- 600 a year: the sealing edge of an ultra-high vacuum tube, at the end with a loose bolt ring.
- Depths run back from the ring's front face.
- Sealing edge, by ISO 3669: tip on 77.2 mm, 0.65 mm deep, outer flank falling 20 degrees. It bites a copper gasket 82.35 x 63.7 x 2 mm, which reaches 1 mm deep when bolted.
- Ring: bore 82.5 mm H8 down to a shoulder 9.5 mm deep, with a 0.2 mm corner radius and a 67 mm opening broken by 0.3 mm. It must turn freely. When slid back it hangs 1.75 mm low, and must come forward again without jamming.
- Tube: spigot 60.45 mm outside, ending 5 mm deep; its 63.5 mm shoulder is 9.5 mm deep. The joint must be leak-tight and worked from the front.
- The shoulder pushes forward with 85 kN. Bakes reach 300 °C.

The ring has to find this part from 1.75 mm off centre, turn on it, and then press it into the gasket. I turn it from 316L hollow bar, with knife edge, outside and bore in one chucking so that they run true.

The outside is 82.3 mm; 0.2 mm of play allows for slight weld distortion. A cone on the back, 2 mm deep and 3.5 mm long, lifts the hanging ring and clears its corner radius. It leaves a straight land of 4.4 mm with a diagonal of 82.42 mm, so the land cannot wedge in 82.5 mm. A full-length land would measure 82.68 mm and could.

The back still reaches 78.3 mm, past the knife tip, so the ring pushes directly behind the edge. The bearing land averages 85,000 / 1,226 = 69 MPa.

A 60.5 mm pilot bore centres the spigot. The TIG weld lies on a step 5 mm deep, inside a 64 mm mouth.

The part in CadQuery (millimetres):

```python
"""Insert."""

from math import radians, tan
import cadquery as cq

EDGE = 0.3
CORNER_R = 0.2  # turned inside corners
RECESS_D, FLOOR_DEPTH = 82.5, 2
KNIFE_D, KNIFE_DEPTH = 77.2, 0.65
KNIFE_FLANK, KNIFE_BACK = 20, 20  # degrees: outer flank off the face, inner flank off the axis
SEAT_DEPTH = 9.5  # from the ring's face to its shoulder, which carries the gasket's 85 kN
INSERT_D = RECESS_D - 0.2  # turns in the ring even if the weld draws it oval
LEAD, LEAD_L = 2, 3.5  # this cone lifts the hanging ring, and leaves a land too short to wedge in it
MOUTH_D, MOUTH_DEPTH = 64, 5
PILOT_D = 60.5


def on_flank(d):
    """(r, z) on the knife edge's outer flank. The flange face is z = 0."""
    return d / 2, -KNIFE_DEPTH - (d - KNIFE_D) / 2 * tan(radians(KNIFE_FLANK))


def knife_edge(outer_d):
    """(r, z) from the foot of the outer flank, over the tip, to the floor."""
    foot = (FLOOR_DEPTH - KNIFE_DEPTH) * tan(radians(KNIFE_BACK))
    return [on_flank(outer_d), on_flank(KNIFE_D), (KNIFE_D / 2 - foot, -FLOOR_DEPTH)]


WELD_BORE = [(MOUTH_D / 2, -FLOOR_DEPTH), (MOUTH_D / 2, -MOUTH_DEPTH), (PILOT_D / 2, -MOUTH_DEPTH), (PILOT_D / 2, -SEAT_DEPTH)]


def corner(place):
    return cq.selectors.NearestToPointSelector((*place, 0))


lead = [(INSERT_D / 2 - LEAD, -SEAT_DEPTH), (INSERT_D / 2, LEAD_L - SEAT_DEPTH)]
mouth, step, _, pilot = WELD_BORE
section = (
    cq.Sketch()
    .polygon([*lead, *knife_edge(INSERT_D), *WELD_BORE, lead[0]])
    .vertices(corner(mouth) + corner(pilot))
    .chamfer(EDGE)
    .reset()
    .vertices(corner(step))
    .fillet(CORNER_R)
    .reset()
)

result = cq.Workplane("XZ").placeSketch(section).revolve(360, (0, 0, 0), (0, 1, 0))
```
